- Carries three rope-mount blocks beside a camera vehicle's tub; one on each side, 100 a year.
- Datum: the camera mount's middle. x runs along the vehicle, y outward, in mm.
- It rests on the tub's flange, which is flat out to y 74. M4 screws stand at y 62.5, at x -106, -62.5, -12.5, 62.5 and 108.
- The blocks stand on top, in the directions 45°, 90° and 135° from x. Their outer faces are at radii of 200, 175 and 200.
- Each block is 33 wide and 30 deep. Two M4 screws enter it from below, 18 inside the outer face and 11 to either side of its middle.
- Each block passes on up to 62 N, at 14.4 inside its outer face.
- A track moves beyond y 164, from x 95 rearward.
- Wet snow.

The blocks reach about 100 mm beyond the flange, so this is a cantilever in bending. A flat plate of 3.04 mm 5052-H32, cut by laser, joins all eleven fixing points without a bend. It is symmetrical in thickness, so the same piece turned over serves the other side.

Three lobes, as wide as the blocks, reach out to their faces and stay clear of the track's room. Between them the edge draws in to save weight.

Four windows lighten the root. On the line through them at y 88, 91 mm of metal is left. The three blocks bend it there with 9.9 N m, which gives about 70 MPa on average, little more than a third of the sheet's yield of 193 MPa. But the load isn't shared evenly. The middle block hangs mainly on the 40 mm between the two inner windows, at about 73 MPa. A fifth window there, 30 mm wide, would leave it two webs, which are 12.7 mm wide together at y 92. Alone they would take its 4.3 N m at about 217 MPa, over the yield, and the narrow strips outside the neighbouring windows would relieve them only in part. So the middle stays whole. Each corner block could hang on the outermost strip alone: its 14.5 mm at y 90 would take 2.6 N m, and the twist, at about 126 MPa. Larger windows would eat into that margin.

All screw holes are 4.5 mm. The cut edges get a milled chamfer of 0.3 mm on both faces, which the program leaves undrawn, and the plate is anodised.

The part in CadQuery (millimetres):

```python
"""Wing."""

from math import atan2, cos, degrees, dist, radians, sin, tan
import cadquery as cq

LEFT, RIGHT = -1, 1
SIDES = (LEFT, RIGHT)


def polar(r, angle, centre=(0, 0)):
    return centre[0] + r * cos(radians(angle)), centre[1] + r * sin(radians(angle))


def bearing_of(a, b):
    """The direction from a to b in their plane, in degrees."""
    return degrees(atan2(b[1] - a[1], b[0] - a[0]))


CLEAR = {2.5: 2.9, 3: 3.4, 4: 4.5, 5: 5.5, 6: 6.6}  # ISO 273, medium
SHEET = 3.04
FLANGE_Y = 62.5  # a key reaches the screws under the camera's plate through holes in it
FLANGE_SCREWS = dict(top_plate=(138, 158), wing=(182, 225.5), deck=(275.5, 396))
ISOLATOR_X = 288
STATIONS = {45: 200, 90: 175, 135: 200, 225: 200, 270: 175, 315: 200}  # direction: radius of the lower block's outer face
BLOCK_W = 33
BLOCK_SCREW_U, BLOCK_SCREW_Y = -18, 11


def outline(points):
    """A polygon whose corners are rounded by their own third number."""
    corners = []
    for a, p, b in zip(points[-1:] + points[:-1], points, points[1:] + points[:1]):
        radius, corner = p[2], cq.Vector(*p[:2])
        back, on = (cq.Vector(*a[:2]) - corner).normalized(), (cq.Vector(*b[:2]) - corner).normalized()
        half = back.getAngle(on) / 2
        crown = corner + (back + on).normalized() * (radius / sin(half) - radius)
        corners.append((corner + back * (radius / tan(half)), crown, corner + on * (radius / tan(half))))
    first = corners[0][0]
    wire = cq.Workplane("XY").moveTo(first.x, first.y)
    for k, (start, crown, end) in enumerate(corners):
        if k:
            wire = wire.lineTo(start.x, start.y)
        wire = wire.threePointArc((crown.x, crown.y), (end.x, end.y))
    return wire.close()


def both_sides(points, axis=1):
    """Half an outline and its mirror image, with that coordinate turned round."""
    return points + [tuple(-c if k == axis else c for k, c in enumerate(p)) for p in points[::-1] if p[axis]]


def block_screws(angle):
    """The screws of a lower rope block, from the isolator's middle."""
    return [polar(s * BLOCK_SCREW_Y, angle + 90, polar(STATIONS[angle] + BLOCK_SCREW_U, angle)) for s in SIDES]


def lobe(angle, r):
    """A point on either edge of the lobe that carries a block, from the isolator's middle."""
    return [polar(BLOCK_W / 2, angle + turn, polar(r, angle)) for turn in (-90, 90)]


def wing_screws():
    return [FLANGE_SCREWS["wing"][0], FLANGE_SCREWS["wing"][1], 2 * ISOLATOR_X - FLANGE_SCREWS["wing"][1]]


def make_wing():
    """One of the two plates that carry the lower rope blocks; the left one is turned over."""
    corner, middle = lobe(45, STATIONS[45]), lobe(90, STATIONS[90])
    edge = [(118, 56, 3), (120, 97, 14), (*corner[0], 1), (*corner[1], 1), (80, 103, 30), (40, 106, 22), (BLOCK_W / 2, 134, 14), (*middle[0], 1)]
    windows = [((s * 30, 88), (s * 58, 87), 20) for s in SIDES] + [((s * 84, 85), (s * 99, 92), 13) for s in SIDES]  # none in the middle, where the metal carries the middle block
    screws = [(x - ISOLATOR_X, FLANGE_Y) for x in (*wing_screws(), *FLANGE_SCREWS["deck"])]
    screws += [p for a in (45, 90, 135) for p in block_screws(a)]

    part = outline(both_sides(edge, 0)).extrude(SHEET)
    for a, b, w in windows:
        centre = ((a[0] + b[0]) / 2, (a[1] + b[1]) / 2)
        window = cq.Workplane("XY").pushPoints([centre]).slot2D(dist(a, b) + w, w, bearing_of(a, b)).extrude(SHEET)
        part = part.cut(window)
    return part.cut(cq.Workplane("XY").pushPoints(screws).circle(CLEAR[4] / 2).extrude(SHEET))


result = make_wing()
```
